At the front of the trencher, the plates that carry the cutter end under a flat tie plate. I need a post from there up to the front roof beam.

Take the top of the tie plate as zero. The roof beam's underside is at 680 mm, and that beam is 250 mm square tube with 12 mm walls, running across the machine. The post stands on the centre line, right under it. The tie plate has a 60 mm hole on the post's axis. It is 20 mm thick and 290 mm fore and aft, and spans 760 mm between the cutter's plates, with only a light lamp strut under it there.

Loads: 240 kN along the post when the lift is snatched, and 40 kN m fore and aft from the cable claw that hangs ahead of it. To be safe, assume the post takes all of both. Depth is 400 m. One machine, one post.

Bending decides the size. A 250 × 250 × 12 tube has a section modulus of about 820 cm³, so 40 kN m gives 49 MPa. The 240 kN along it adds 240,000 / 11,050 mm² = 22 MPa. Together that's 71 MPa, comfortable for S355 and its welds.

The same tube as the roof beam is the natural choice: front and back walls stand in line with the beam's own walls. A narrower post would press on the middle of the beam's 12 mm underside and dent it.

Those two walls don't touch the beam, though. Its lower corners are rounded to 24 mm, which leaves a gap of 3 mm at the inside of each wall and 24 mm at the outside. A fillet weld can't bridge that, and these walls carry the bending. So tack a 25 mm square steel bar, 200 mm long to clear the tube's rounded inner corners, inside each of them as backing, flush with the top end, and fill the gap with a butt weld over the full 12 mm.

The tie plate is too weak for these loads on its own. On each side of the post, 120 kN crosses 255 mm of free plate. Even clamped at both ends, that bends it with 120 × 0.255 / 2 = 15.3 kN m. Its section modulus is 290 × 20² / 6 = 19,300 mm³, so the stress is 790 MPa, over twice the yield of S355. So I'm asking its designer for two ribs under it, 300 mm deep and 20 mm thick, welded in from one cutter plate to the other before the post goes in, flush with the post's front and back faces. The worse loaded one takes 240 / 2 + 40 / 0.238 = 288 kN. With its ends free to turn that is 46 kN m on 300 cm³, or 152 MPa. The lamp strut fits between the ribs, but only 5 mm from the rear one, so it is welded to the plate on its other three sides. Two hoses and two leads run close under the plate, and I'm asking their designer to lead them below the ribs.

The piece is one square-cut length of 680 mm with no holes of its own. The tie plate's 60 mm hole opens into it from below, so the pressure inside follows the sea's, and it drains completely on deck. Sawing it and tacking in the two backing bars is the only work on the post before it is welded in and painted.

The model, in CadQuery, is the tube with its two backing bars:

```python
"""King post."""

import cadquery as cq

SHS250_W, SHS250_WALL = 250, 12  # EN 10219
SHS250_R = 2 * SHS250_WALL

BEAM = SHS250_W
ROOF_Z = 3250
TIE_Z = 2300
TIE_T = 20
KING_POST_LENGTH = ROOF_Z - BEAM - TIE_Z - TIE_T
BACKING_W, BACKING_L = 25, 200  # square bars behind the butt welds to the roof beam


def length_of(w, wall, r, length):
    """A length of square hollow section along z."""
    outside = cq.Workplane("XY").rect(w, w).extrude(length).edges("|Z").fillet(r)
    inside = cq.Workplane("XY").rect(w - 2 * wall, w - 2 * wall).extrude(length).edges("|Z").fillet(r - wall)
    return outside.cut(inside)


backing = (
    cq.Workplane("XY", origin=(0, 0, KING_POST_LENGTH - BACKING_W / 2))
    .pushPoints([(0, s * (BEAM / 2 - SHS250_WALL - BACKING_W / 2)) for s in (1, -1)])  # inside the front and back walls
    .box(BACKING_L, BACKING_W, BACKING_W)
)

result = length_of(SHS250_W, SHS250_WALL, SHS250_R, KING_POST_LENGTH).union(backing)
```
